A small reconnaissance helicopter carries four of its cameras in a housing on its sloping nose. 180 housings are needed a year, and each design change should cost little.

Datum: the nose's flat seat, z out of it, forward and 39° down, y up the slope from the seat's lower end, x across.

- Seat: 38 mm wide and 72 mm long; the housing is bonded to it. At its lower end, y 0, a ledge of the nose as wide as the seat stands out to z 24.7, under the housing.
- Video processor on the seat: 32 x 44 mm, 5.5 mm high, centred at y 27, 4 W. A heat sink on its back stands through the seat and gives off the heat inside the nose.
- Cameras: 11 mm barrels, 8 mm long. Two look forward, at y 14 and y 52. One looks out to each side, at y 34, z 12.
- Width: under 56 mm, the body's own, so that it passes the stored aircraft beside it.
- Sun, rain, and a hot closed box; as light as possible.

At 180 a year with changes expected, printing beats a mould. ASA stands sun and keeps its strength in a hot box. The shell is printed solid and painted.

It is a hollow cap, 40 mm wide, 72 mm long and 26 mm deep, with 2 mm side walls and a 2.5 mm front. The side cameras' barrels reach down to z 6.5, which clears the processor by 1 mm. The cavity leaves 2 mm on each side of it.

Each camera sits in an 11.1 mm hole. The forward pair also gets shallow 16 mm bezels. The front edges slope back over the last 6 mm, and the top is arched.

Each side has an air slot and is otherwise plain. A raised panel round the camera, a rib and two small round bosses on each side would carry nothing and add about 1.5 g, against the call for the least weight. The housing is 40 mm wide, well inside 56 mm.

The slots let rain in. With no way out it would gather at the lower end, round the back of the lower camera, and could rise to the processor. The nose's ledge covers the lower end, so two 4 mm drain holes, 7 mm deep, open in the front face, which looks down, at x 8 and -8, y 5. Surface tension can hold 7 mm of water over a 4 mm hole, and 10 mm over a 3 mm one. The camera's back starts nearly 8 mm above the holes' mouths, and the processor 13 mm, so 4 mm holes keep the water below both.

The model, in CadQuery:

```python
"""Sensor head. Here z 0 is the front face, and the nose's seat lies at z -26."""

import cadquery as cq

SIDES = (1, -1)
NOSE_HALF = 20
HEAD_LONG = 72
HEAD_DEEP = 26

HEAD_CAMERAS = [(0, 14), (0, 52)]
SIDE_CAMERAS = (0, 34, -14)


def head_outline(side, end, foot):
    """The sensor head, arched at its top; side and end are taken off its full size, and foot rounds its lower corners."""
    return (
        cq.Sketch()
        .push([(0, HEAD_LONG / 2)])
        .rect(2 * (NOSE_HALF - side), HEAD_LONG - 2 * end)
        .reset()
        .vertices("<Y")
        .fillet(foot)
        .reset()
        .vertices(">Y")
        .fillet(10 - end)
        .reset()
    )


def pad(sketch, z0, z1):
    """Extrudes a sketch from z0 to z1."""
    return cq.Workplane("XY", origin=(0, 0, z0)).placeSketch(sketch).extrude(z1 - z0)


sections = [
    head_outline(*sizes).moved(cq.Location(cq.Vector(0, 0, z)))
    for z, sizes in ((-HEAD_DEEP, (0, 0, 3)), (-6, (0, 0, 3)), (0, (4, 2, 6)))
]
head = cq.Workplane("XY").placeSketch(*sections).loft(ruled=True)
head = head.cut(pad(head_outline(2, 2, 2), -HEAD_DEEP, -6))
head = head.cut(pad(head_outline(6, 5, 4), -6, -2.5))

# air slot
slot = cq.Workplane("XY").box(3, 11, 3.5).edges("|X").fillet(1)
for s in SIDES:
    head = head.cut(slot.translate((s * (NOSE_HALF - 0.5), 46.5, -13.25)))

# cameras in the sides
head = head.cut(
    cq.Workplane("YZ", origin=SIDE_CAMERAS).circle(11.1 / 2).extrude(NOSE_HALF, both=True)
)

# cameras in the front, with their bezels
head = (
    head.copyWorkplane(cq.Workplane("XY"))
    .pushPoints(HEAD_CAMERAS)
    .cboreHole(11.1, 16, 0.8, 8)
)

# drains for the rain that the air slots let in
head = head.cut(
    cq.Workplane("XY").pushPoints([(-8, 5), (8, 5)]).circle(4 / 2).extrude(-7)
)

result = head
```
